The side of a robot's head ends in a flat round seat, 139 mm in diameter inside a shallow recess, and needs a cover that gives the head its ears. In the seat's middle is a 30.3 mm hole, and 25 mm below that a 2.3 mm pilot hole for a tapping screw of 2.9 mm. The cover should be light, since it nods and turns with the head on small servos, and must stand a knock when the robot is handled. Its fixing should not catch the eye. It is used indoors and painted. The same piece fits left and right; the yearly need is four.

A light cover of this size can be a thin dome on its rim. I make it 138 mm in diameter, which leaves 0.5 mm all round in the recess, with a wall of about 2.5 mm at the rim and in the middle, and up to nearly 5 mm between them. Four a year are sintered from PA12.

The outside is a flat cone that rises from 4 mm at the rim to a ridge of about 22 mm at 41 mm radius. Inside the ridge the middle is sunk to 19 mm. The slope lets a glancing knock slide off.

A 30 mm tube under the middle reaches 3 mm into the head's hole and centres the cover. One screw is then enough, because at 25 mm from the centre it also stops the ear from turning. It sits in a 10 mm boss that reaches down to the seat, with its head deep in a 6.2 mm bore above a 3 mm floor. The screw therefore clamps solid material, and its hole lies in the sunk middle.

The model, in CadQuery:

```python
"""Ear. A cone with a sunk middle; z = 0 lies on the head, and y points up."""

import cadquery as cq

SKIN = 2.5  # wall at the rim

EAR_D = 138
EAR_SCREW = -25

profile = (
    cq.Sketch()
    .polygon([
        (0, 19), (38, 19), (41, 22), (58, 16), (EAR_D / 2, 4), (EAR_D / 2, 0), (EAR_D / 2 - SKIN, 0), (EAR_D / 2 - SKIN, 3),
        (56.5, 13.5), (42, 16.5), (15, 16.5), (15, -3), (12.5, -3), (12.5, 16.5), (0, 16.5), (0, 19),
    ])
    .vertices(cq.selectors.NearestToPointSelector((41, 22, 0)))
    .fillet(2)
    .reset()
    .vertices(cq.selectors.NearestToPointSelector((58, 16, 0)))
    .fillet(40)
    .reset()
    .vertices(cq.selectors.NearestToPointSelector((56.5, 13.5, 0)))
    .fillet(38)
    .reset()
)

boss = cq.Workplane("XY", origin=(0, EAR_SCREW, 0)).circle(10 / 2).extrude(18)

cone = (
    cq.Workplane("XZ")
    .placeSketch(profile)
    .revolve(360, (0, 0, 0), (0, 1, 0))
    .union(boss)
    .copyWorkplane(cq.Workplane("XY", origin=(0, EAR_SCREW, 19)))
    .cboreHole(3.2, 6.2, 19 - 3)
)

result = cone
```
